Design the first gear of a servo's reduction, which sits on the motor's shaft. Heights are from the motor's front face.

- Shaft: 1.5 mm, with a flat 0.6 mm from its axis. The flat runs from a shoulder at 1.2 mm to the shaft's end at 3.2 mm.
- Driven wheel: 47 teeth, module 0.3, 20°, profile shift -0.23, at 8.6 mm centres. Its teeth lie between 1.9 and 2.8 mm. The reduction is 4.7:1.
- Housing: a 4.2 mm bore round the gear, closed at 3.5 mm.
- Torque 15.8 mN·m at stall; speed up to 37,900 rpm at light load.
- Greased, inside a closed case.
- 5,000 a year.

A reduction of 4.7 from 47 teeth means ten teeth here. Ten teeth at 20° would be undercut, so I shift the profile by +0.4. That also closes the mesh at 8.6 mm. The tips come to 3.84 mm, which clears the housing by 0.18 mm all round.

The root is 2.49 mm and the bore 1.55 mm, so only 0.47 mm of wall is left. A press fit would need a ground bore, which is hard to get at this size after hardening. I broach the bore with a flat that carries the torque, 0.05 mm loose across the round. Retaining compound fills that play and keeps the gear down on the flat's shoulder; without it the gear could rise 0.3 mm and rub on the closed end of the housing's bore.

The tooth force is small: 15.8/1.51 = 10.5 N. Through-hardened 42CrMo4 is enough and avoids a hard case in so thin a wall. The gear is turned, broached, hobbed and hardened. A 2 mm length fills the flat and overlaps the wheel by 0.7 mm below and 0.4 mm above.

CAD program (build123d, mm):

```python
"""Motor pinion. z = 0 is its lower end, 1.2 mm above the motor's front face."""

from collections import namedtuple
from math import acos, cos, degrees, pi, radians, sin, tan
from build123d import *

BACKLASH = 0.01
Gear = namedtuple("Gear", "module teeth shift face thinning", defaults=[BACKLASH])
PRESSURE_ANGLE = 20
MOTOR_PINION = Gear(0.3, 10, 0.4, 2)
FLOAT = 0.05
MOTOR_FLAT = 0.6
MOTOR_SHAFT_D = 1.5


def tip_d(gear):
    return gear.module * (gear.teeth + 2 + 2 * gear.shift)


def root_d(gear):
    return gear.module * (gear.teeth - 2.5 + 2 * gear.shift)


def base_d(gear):
    return gear.module * gear.teeth * cos(radians(PRESSURE_ANGLE))


def half_tooth(gear, d):
    """Half the angle that an involute tooth spans at diameter d."""
    pressure, there = radians(PRESSURE_ANGLE), acos(min(1, base_d(gear) / d))
    on_pitch = (pi / 2 + 2 * gear.shift * tan(pressure) - gear.thinning / gear.module) / gear.teeth
    return degrees(on_pitch + tan(pressure) - pressure - tan(there) + there)


def polar(d, angle):
    return d / 2 * cos(radians(angle)), d / 2 * sin(radians(angle))


def gear_outline(gear):
    """Involute teeth, one of them on +X."""
    inner, outer, step = root_d(gear), tip_d(gear), 360 / gear.teeth
    start = max(inner, base_d(gear))
    flank = [(d, half_tooth(gear, d)) for d in (start, (start + outer) / 2, outer)]
    foot, top = flank[0][1], flank[-1][1]
    with BuildSketch(mode=Mode.PRIVATE) as outline:
        with BuildLine():
            for at in (k * step for k in range(gear.teeth)):
                for side in (-1, 1):
                    ThreePointArc([polar(d, at + side * half) for d, half in flank])
                    if start > inner:
                        Line(polar(inner, at + side * foot), polar(start, at + side * foot))
                ThreePointArc(polar(outer, at - top), polar(outer, at), polar(outer, at + top))
                ThreePointArc(polar(inner, at + foot), polar(inner, at + step / 2), polar(inner, at + step - foot))
        make_face()
    return outline.sketch


def flatted_outline(play=0):
    """The end of the motor's shaft, with its flat toward +X."""
    with BuildSketch(mode=Mode.PRIVATE) as outline:
        Circle((MOTOR_SHAFT_D + play) / 2)
        split(bisect_by=Plane.YZ.offset(MOTOR_FLAT + play / 2), keep=Keep.BOTTOM)
    return outline.sketch


# A hardened bore this small can't be ground for a press fit, so a flat carries the torque
with BuildPart() as pinion:
    with BuildSketch():
        add(gear_outline(MOTOR_PINION))
        add(flatted_outline(FLOAT), mode=Mode.SUBTRACT)
    extrude(amount=MOTOR_PINION.face)

result = pinion.part
```
